If a robot's waist overruns, a dog on the turret must be caught and its energy passed to polyurethane buffers. Design the sliding piece between them; 600 a year.

Heights are from the floor of a greased ring channel round the waist axis. The channel runs from radius 56.5 to 70.6 and is 25 high. Its roof is 3 thick, with a slot out to radius 67.5. Under the turret's hub, whose flat underside lies at height 36.5, the dog passes above the roof: radius 57 to 68, height 28.5 to 36.5, 8° wide. It must travel 172° each way from the far side before it touches. Five buffers on either side, 12 wide and 20 high at radius 64, leave 56° between them. They push back with up to 7.5 kN while the piece slides about 33°. It must not tip or jam, and it has to survive the blow.

Two turns of 172° leave 16° of the circle. The dog takes 8°, so the blade that meets it gets the other 8°, about 8.7 mm thick.

The blade is 36 high and overlaps the dog by 7.5 mm. It sees 7.7 kN about 7.5 mm above the shoe: 58 N m on a 10.2 × 8.7 section is about 450 MPa. Mild steel would bend, so it is 42CrMo4, bought hardened and tempered.

The shoe fills the 56° between the buffers. That is 62 mm of length against tipping, since the dog pushes some 22 mm higher than the buffers push back. It reaches radius 70.3, so a 2.8 mm edge stays under the roof beside the slot, while the blade ends at 67.2 to pass it. Height and outer radii have 0.3 mm play. Shoe and blade are milled in one set-up, then tumbled and blackened.

CAD program (CadQuery, mm):

```python
"""Waist stop."""

import math
import cadquery as cq


def polar(r, angle):
    return r * math.cos(math.radians(angle)), r * math.sin(math.radians(angle))


RANGE = {"J1": (-170, 170), "J2": (-100, 135), "J3": (-125, 160), "J4": (-190, 190), "J5": (-120, 120), "J6": (-360, 360)}  # the controller's; only the unbraked J1 has a stop
DOG_HIGH = 8
OVERRUN, STOP_SPAN, STOP_PLAY = 2, 28, 0.3  # spans are degrees each way
DOG_SPAN = (180 - RANGE["J1"][1] - OVERRUN) / 2  # and the span of the stop's blade
CRADLE_BORE = 114
CRADLE_HIGH = 28
STOP_WAY = 70.6
STOP_WAY_HIGH = 25
BLADE_SLOT = 67.5
STOP_HIGH = CRADLE_HIGH + DOG_HIGH


def sector(inner, outer, span):
    """Part of a ring, span degrees each way from x."""
    return (
        cq.Workplane("XY")
        .moveTo(*polar(inner, -span))
        .lineTo(*polar(outer, -span))
        .threePointArc((outer, 0), polar(outer, span))
        .lineTo(*polar(inner, span))
        .threePointArc((inner, 0), polar(inner, -span))
        .close()
    )


def stop_plans():
    """The waist stop's shoe and its blade."""
    return [sector(CRADLE_BORE / 2, wall - STOP_PLAY, span) for wall, span in ((STOP_WAY, STOP_SPAN), (BLADE_SLOT, DOG_SPAN))]


shoe, blade = stop_plans()
result = shoe.extrude(STOP_WAY_HIGH - STOP_PLAY).union(blade.extrude(STOP_HIGH))
```
